Four slotted rails form a rectangular payload frame on a robot's flat deck. Please design the piece that joins two of them at each corner.

Datum is the point where the rails' centre lines cross, at 90 degrees, with the deck at z 0. Each rail is 16 mm wide and 10 mm high, with its top outer edges rounded by 1 mm, and stops 12 mm short of that point. Its top slot is 6 mm wide, over a floor 3 mm thick. An M3 socket screw, head 5.5 across and 3 high, goes down through the deck at the crossing. Each rail has its own screws.

A payload plate may rest on the corners: allow 75 N on each. The frame is closed and the deck is flat, so rain must find its way out here. People's hands and sleeves brush past the outside. Yearly need: 800.

The corner carries on the rails' section, 16 × 10 mm, in two 12 mm legs, so plates lie flat across the joint. I mill it from 6061. At 75 N strength is no issue; the shape follows the rails and the water.

A 6 mm slot runs in from both legs and meets over the screw, on the same 3 mm floor as the rails. The 5.5 mm screw head sits in it, 4 mm below the top. The slot is plain, without lips, so one end mill cuts it from above.

Outside, a 7 mm chamfer with rounded ends takes off the sharp corner. The top edges along the sides have the rails' 1 mm radius: square ones would scratch hands, and stand 0.4 mm proud of the rails' rounded ones. The ends of the legs stay square. Underneath, the last 5 mm of each leg is relieved by 2 mm right across. That gives two scuppers a corner and eight round the frame. It leaves 1 mm of slot floor there, clear of the screw, which clamps on the full 3 mm.

The model, in FreeCAD:

```python
"""Rail corner."""

import math
import FreeCAD as App
import Part
from FreeCAD import Vector

CLEAR = {2.5: 2.9, 3: 3.4, 4: 4.5, 5: 5.5}
RAIL_W, RAIL_H, RAIL_FLOOR = 16, 10, 3
RAIL_EDGE_R = 1  # top edges along the sides
SLOT_W = 6
CORNER_LEG, CORNER_CHAMFER = 12, 7  # legs from the crossing of the centre lines
SCUPPER_W, SCUPPER_H = 5, 2  # under the end of each leg, to let rain out of the frame


def outline(points, z=0):
    corners = [Vector(x, y, z) for x, y, r in points]
    arcs = []
    for i, p in enumerate(corners):
        radius = points[i][2]
        if radius == 0:
            arcs.append((p, None, p))
            continue
        u = (corners[i - 1] - p).normalize()
        v = (corners[(i + 1) % len(corners)] - p).normalize()
        half = u.getAngle(v) / 2
        setback = radius / math.tan(half)
        middle = p + (u + v).normalize() * (radius / math.sin(half) - radius)
        arcs.append((p + u * setback, middle, p + v * setback))
    edges = []
    for i, (start, middle, end) in enumerate(arcs):
        edges.append(Part.LineSegment(arcs[i - 1][2], start).toShape())
        if middle is not None:
            edges.append(Part.Arc(start, middle, end).toShape())
    return Part.Face(Part.Wire(edges))


CORNER_OUTLINE = [(-CORNER_LEG, -RAIL_W / 2, 0), (-RAIL_W / 2, -RAIL_W / 2, 2.5), (-RAIL_W / 2, -CORNER_LEG, 0), (RAIL_W / 2, -CORNER_LEG, 0),
                  (RAIL_W / 2, RAIL_W / 2 - CORNER_CHAMFER, 2), (RAIL_W / 2 - CORNER_CHAMFER, RAIL_W / 2, 2), (-CORNER_LEG, RAIL_W / 2, 0)]
CORNER_SLOT = [(-CORNER_LEG - SLOT_W, -SLOT_W / 2, 0), (-SLOT_W / 2, -SLOT_W / 2, 0), (-SLOT_W / 2, -CORNER_LEG - SLOT_W, 0),
               (SLOT_W / 2, -CORNER_LEG - SLOT_W, 0), (SLOT_W / 2, SLOT_W / 2, SLOT_W / 2), (-CORNER_LEG - SLOT_W, SLOT_W / 2, 0)]

corner = outline(CORNER_OUTLINE).extrude(Vector(0, 0, RAIL_H))
# The ends of the legs stay square, against the rails
sides = [e for e in corner.Edges
         if e.CenterOfMass.z > RAIL_H - 0.01 and min(e.CenterOfMass.x, e.CenterOfMass.y) > 0.1 - CORNER_LEG]
corner = corner.makeFillet(RAIL_EDGE_R, sides)
corner = corner.cut(outline(CORNER_SLOT, RAIL_FLOOR).extrude(Vector(0, 0, RAIL_H)))
for length, width in [(2 * SCUPPER_W, 4 * RAIL_W), (4 * RAIL_W, 2 * SCUPPER_W)]:
    corner = corner.cut(Part.makeBox(length, width, SCUPPER_H, Vector(-CORNER_LEG - length / 2, -CORNER_LEG - width / 2, 0)))
corner = corner.cut(Part.makeCylinder(CLEAR[3] / 2, RAIL_FLOOR))

result = corner.removeSplitter()
Part.show(result)
```
